A ring magnet, 6 mm outside, 2 mm bore and 5 mm long, turns inside a toy wagon's coupler so that its poles can find the next wagon's. This cup holds it. With the open rim at z = 0, a cap closes the rim with a spigot 6.3 mm across that reaches 0.8 mm in. The far end may lie at z = 7.1 at most, beside a fork cheek. The cup spins on a 1.6 mm steel pin through its centre, in a cradle of 4.5 mm radius. Both cheeks have a ring groove 0.25 mm deep at 2.8 mm radius. The pin passes on 5 N in play and 90 N in a safety test, half of it at each end of the drum. The magnet must never get out, and should lie close to the outside, because distance costs pull. We make 400,000 a year, two for each wagon.

Thin walls favour the pull, and a sealed case keeps the magnet in. ABS suits both: it moulds well at 1 mm and welds ultrasonically to a cap of the same resin. The rim is 1 mm wide, enough to take the weld.

The cup is 8.4 mm across, 0.3 mm clear of its cradle. The magnet's diameter varies, so four ribs grip it instead of the bore. They stand 5.9 mm apart, 0.1 mm tight, over the last 2 mm, and taper before that to lead it in. Between floor and spigot the magnet has 0.2 mm of end play, so the cap can seat.

The floor is 1.1 mm thick, with a 1.85 mm hole countersunk 0.3 mm for the pin. At 90 N it bears with 45 / (1.6 x 0.8) = 35 N/mm², which is high for ABS and must be tested.

The gate sits in a 0.2 mm dimple at 2.8 mm radius, where its stub runs in the cheek's groove.

The part in FreeCAD (millimetres):

```python
"""Magnet cup. Rim on z = 0. Four ribs grip the magnet, and the floor turns on the hinge pin."""

import math

import FreeCAD as App
import Part
from FreeCAD import Vector

PLAY = 0.25  # running clearance round the steel pin, on the diameter
DRAFT = 0.5
EASE = 0.2
ROUND = 0.3
DRUM_D = 8.4
DRUM_L = 8
HINGE_D = 1.6
BEARING_R = (HINGE_D + PLAY) / 2
MAGNET_D = 6
MAGNET_L = 5
MAGNET_GRIP = 0.1
CASE_T, CAP_T, FLOOR_T, CRUSH_RIB_D, CRUSH_RIB_L, DIMPLE_D = 1, 0.9, 1.1, 0.8, 2, 1.9
CUP_L, GATE_X = DRUM_L - CAP_T, -2.8


def drafted(radius, length):
    return Part.makeCone(radius, radius - length * math.tan(math.radians(DRAFT)), length)


cavity = drafted(DRUM_D / 2 - CASE_T, CUP_L - FLOOR_T)
cup = drafted(DRUM_D / 2, CUP_L).cut(cavity)

# crush ribs
lead_in = Part.makeCone(CRUSH_RIB_D / 4, CRUSH_RIB_D / 2, MAGNET_L - CRUSH_RIB_L)
grip = Part.makeCylinder(CRUSH_RIB_D / 2, CRUSH_RIB_L, Vector(0, 0, MAGNET_L - CRUSH_RIB_L))
rib = lead_in.fuse(grip).translated(
    Vector((MAGNET_D - MAGNET_GRIP + CRUSH_RIB_D) / 2, 0, CUP_L - FLOOR_T - MAGNET_L)
)
ribs = [rib.rotated(Vector(0, 0, 0), Vector(0, 0, 1), angle) for angle in (0, 90, 180, 270)]

bearing = Part.makeCylinder(BEARING_R, CUP_L)
sink_r = BEARING_R + ROUND
countersink = Part.makeCone(0, sink_r, sink_r, Vector(0, 0, CUP_L - sink_r))
# the gate's stub lies in a dimple
dimple = Part.makeCylinder(DIMPLE_D / 2, EASE, Vector(GATE_X, 0, CUP_L - EASE))

result = cup.multiFuse(ribs).cut(bearing).cut(countersink).cut(dimple).removeSplitter()
Part.show(result)
```
